Background: a robot vehicle's front arm is a steel tube that hangs below its own pivot. A pair of these pieces, one on each side of the tube, connects tube and pivot sleeve.

With the pivot's axis as datum, x outboard and z up:

- Pivot sleeve: steel, 25 mm outside.
- Arm tube: steel, 20 x 20 x 2 mm, corners rounded to 3 mm outside, from x = 4 mm outward. Its top is at z = -27.5 mm.
- The mirrored arm's pivot is at x = -28 mm. Each arm must stay on its own side of x = -14 mm while swinging up 8°.
- A strut bracket begins on the tube at x = 86 mm.
- Load per pair: 1.0 kN at the pivot in a bump. At a kerb, 3.2 kN along x in each piece, in opposite directions.
- Twelve a year, for dry outdoor use.

Flat plates on the tube's two side faces carry the kerb load as push and pull, with no bending across their thickness from that couple. I use 5 mm S355, laser cut and welded.

The plate grips the sleeve over 155°, on the lower and outboard side only. Its innermost corner is at x = -10.3 mm, so it stays clear of the middle plane, and swinging up moves it further away.

On the tube it runs to x = 60 mm, which gives a long weld and ends 26 mm short of the strut bracket. It covers 16 of the tube's 20 mm height. The 4 mm left below takes a 3 mm fillet weld: 1 mm is flat, then the tube's rounded corner begins, which has fallen away only 0.8 mm at the weld's toe.

Between sleeve and tube the plate is about 58 mm wide. There 3.2 kN makes 11 MPa of shear and a little over 20 MPa of bending, so no bent flange is needed.

The model, in FreeCAD:

```python
"""Arm gusset. One lies on each side face of the arm's tube. Origin: the pivot's axis, at mid-thickness. x is outboard; y here is the brief's z, up."""

import math
import FreeCAD as App
import Part
from FreeCAD import Vector

TYRE_D = 330
AXLE_Z = TYRE_D / 2
PLATE = 5
ARM_TUBE = 20
ARM_START = 4
BOSS_D = 25
CLEVIS_GAP = 45
CLEVIS_H = CLEVIS_GAP + 2 * PLATE
GUSSET_L, GUSSET_R, GUSSET_WRAP, GUSSET_LAP = 60, 18, (30, 235), 16  # the cheeks that hang an arm from its sleeve
PITMAN_TOP = AXLE_Z + CLEVIS_H / 2
BALL_W = 12
BALL_SPACER = 4
TIE_Z = PITMAN_TOP + BALL_SPACER + BALL_W / 2
PIVOT_Z = TIE_Z  # the arms swing about the tie rods' inner balls, so that a bump doesn't steer


def turned(radius, degrees):
    angle = math.radians(degrees)
    return Vector(radius * math.cos(angle), radius * math.sin(angle), -PLATE / 2)


top = AXLE_Z + ARM_TUBE / 2 - PIVOT_Z
upper, lower = (turned(GUSSET_R, angle) for angle in GUSSET_WRAP)
boss_upper, boss_lower = (turned(BOSS_D / 2, angle) for angle in GUSSET_WRAP)
boss_middle = turned(BOSS_D / 2, (GUSSET_WRAP[0] + 360 + GUSSET_WRAP[1]) / 2)

outline = Part.makePolygon([
    boss_lower,
    lower,
    Vector(ARM_START, top - GUSSET_LAP, -PLATE / 2),
    Vector(GUSSET_L, top - GUSSET_LAP, -PLATE / 2),
    Vector(GUSSET_L, top, -PLATE / 2),
    upper,
    boss_upper,
])
boss = Part.Arc(boss_upper, boss_middle, boss_lower).toShape()
gusset = Part.Face(Part.Wire(outline.Edges + [boss])).extrude(Vector(0, 0, PLATE))

result = gusset
Part.show(result)
```
